Cables or coolant hoses sometimes leave a server case through a round hole, 26 mm in diameter, in its 1.0 mm steel rear wall. Design the piece that lines this hole. It must keep the punched edge off whatever passes, up to about 20 mm across in all, and close most of the hole when nothing does. Warm exhaust air flows past it all day. It should go in by hand from outside and stay put when a cable is pulled. Measured from the wall's outer face, it may stand out 3 mm and reach 10 mm inside. We need 4,000 a year.

EPDM rubber suits this: it stands warm air for years and is soft enough to be pushed in by hand. It is moulded in one piece.

A groove 1.0 wide and 26 in diameter sits on the wall's edge. The outer flange is 32 across, so it overlaps the steel by 3 mm and cannot be pushed through. The inner lip is only 29 across, a 1.5 mm overlap, and tapers toward its end, so it squeezes through the hole and then holds behind the sheet. The same flexibility lets the groove strip off the mould.

A 1 mm membrane closes the bore. Three slits, each 22 long and 1 wide, cross at its centre and make six flaps, which bend aside for a 20 mm bundle and lie nearly shut without one. The flange stands 1.8 mm out of the wall and the lip ends 2.5 mm inside.

The part in CadQuery (millimetres):

```python
"""Grommet. Origin: in the rear wall's outer face."""

import cadquery as cq

T = 1  # thickness of the wall's sheet
GROMMET = 32
GROMMET_HOLE = 26

outer, groove = GROMMET / 2, GROMMET_HOLE / 2
grommet = (
    cq.Workplane("XZ")
    .polyline([(0, 0), (groove - 1.5, 0), (groove - 1.5, -2.5), (outer - 2, -2.5), (outer - 1.5, -T), (groove, -T), (groove, 0), (outer, 0), (outer - 0.5, 1.8),
               (groove - 0.5, 1.8), (groove - 1, 1), (0, 1)])
    .close()
    .revolve(360, (0, 0), (0, 1))
)
for angle in (0, 60, 120):
    slit = cq.Workplane("XY").box(GROMMET_HOLE - 4, 1, 2 * T)
    grommet = grommet.cut(slit.rotate((0, 0, 0), (0, 0, 1), angle))

result = grommet
```
